On a stone saw's head, this fixed part closes the top of the swivel bearing housing and carries everything that turns and locks the head. From the swivel axis: the housing is 180 mm across with six M10 threads on 160 mm, and its 125 mm bearing bore should stay covered as far as possible. A 105 mm lock nut turns inside, and a crank sweeps 15 mm above the housing.

A locking cylinder hangs below at (0, -114), with a 32 mm nose and two M8 screws 34 mm either side; it takes 7.9 kN sideways. The swivel cylinder pulls 7.5 kN on a welded post at (-205, -120), 32 mm across with a 16 mm spigot, about 50 mm above the deck, and a 12 x 40 bar is welded underneath, from the post toward the housing. Two stop blocks, each 56 mm long and on two M12 screws, stand at (±108, 39), and two M12 switches at (±110, 16). Sixty a year.

All these points lie in one plane, so one flat plate holds them. It is laser-cut from 12 mm S355, and the bore for the locking cylinder is finished by boring because it sets the head's angle. There 7.9 kN bears on 12 x 32 mm, or 21 N/mm².

The central hole is 112 mm: wide enough for the 105 mm nut, and small enough to cover the rim of the bearing bore by 6.5 mm all round. The crank passes only 3 mm above the plate, so the six M10 screws are countersunk.

The outline follows the loads, with a body 272 mm wide for the stop blocks and an arm reaching out to the cylinder's post. The pull on the post bends that arm with about 0.4 kNm. Near the post, where the arm is some 50 mm wide, 12 mm alone would be near the yield point even of S355; the bar welded below carries most of it.

The post's own weld needs a bevel, which the post does not have yet and must get before it is welded on. At the arm's outer corner, where the pull lifts the post, the plate reaches only 1 to 2 mm beyond it, and a fillet weld finds no room. The plate cannot grow to make room, as the head's cover stands only 5 mm off the end of the arm. So the post's designer is asked for a 6 mm bevel at 45° all round the post's foot, filled with weld flush with the post: on that ring, 32 mm outside and 20 mm inside, the bending makes about 140 N/mm². The plate stays flat under it.

The part in CadQuery (millimetres):

```python
"""Swivel deck."""

import cadquery as cq


def both(size):
    return -size, size


CLEAR = {3: 3.4, 4: 4.5, 5: 5.5, 6: 6.6, 8: 9, 10: 11, 12: 13.5, 16: 17.5, 24: 26}
HOUSING_PCD = 160
DECK_T = 12
CRANK_EDGE = 24
ANCHOR_SPIGOT = 16
SWIVEL_ANCHOR, INDEX, INDEX_R, INDEX_HOLES, SWIVEL_SWITCH = (-205, -120), (56, 29.6, 28), 108, both(13), (110, 16)
BOLT_R = 114
BOLT_NOSE = 32
BOLT_BODY = (44, 70)
BOLT_HOLES = both(34)

INDEX_PLACES = [(x, CRANK_EDGE + INDEX[1] / 2) for x in both(INDEX_R)]
SWIVEL_SWITCHES = [(x, SWIVEL_SWITCH[1]) for x in both(SWIVEL_SWITCH[0])]  # these tell the end; the bolt's own switch tells that the head is locked there
BOLT_AT = (0, -BOLT_R)

a, half, front = SWIVEL_ANCHOR, INDEX_R + INDEX[0] / 2, -BOLT_R - BOLT_BODY[0] / 2 - 1

# x, y and corner radius
outline = [
    (a[0] - 18, front, 18),
    (55, front, 15),
    (half, -20, 15),
    (half, 60, 5),
    (60, 97, 15),
    (-60, 97, 15),
    (-half, 60, 5),
    (-half, -30, 20),
    (a[0] - 18, a[1] + 22, 14),
]

part = cq.Workplane("XY").polyline([(x, y) for x, y, _ in outline]).close().extrude(DECK_T)
for x, y, radius in outline:
    part = part.edges(cq.selectors.NearestToPointSelector((x, y, DECK_T / 2))).fillet(radius)

part = (
    part.faces(">Z").workplane(origin=(0, 0, DECK_T))
    .pushPoints([(0, 0)]).hole(112)
    .polarArray(HOUSING_PCD / 2, 0, 360, 6).cskHole(CLEAR[10], 22.5, 90)
    .pushPoints([a]).hole(ANCHOR_SPIGOT + 0.2)  # the post needs a bevel of 6 round its own foot for its weld, as a fillet has no room at the corner
    .pushPoints(SWIVEL_SWITCHES + [(u + x, v) for u, v in INDEX_PLACES for x in INDEX_HOLES]).hole(12)
    .pushPoints([BOLT_AT]).hole(BOLT_NOSE)
    .pushPoints([(BOLT_AT[0] + x, BOLT_AT[1]) for x in BOLT_HOLES]).hole(8)
)

result = part
```
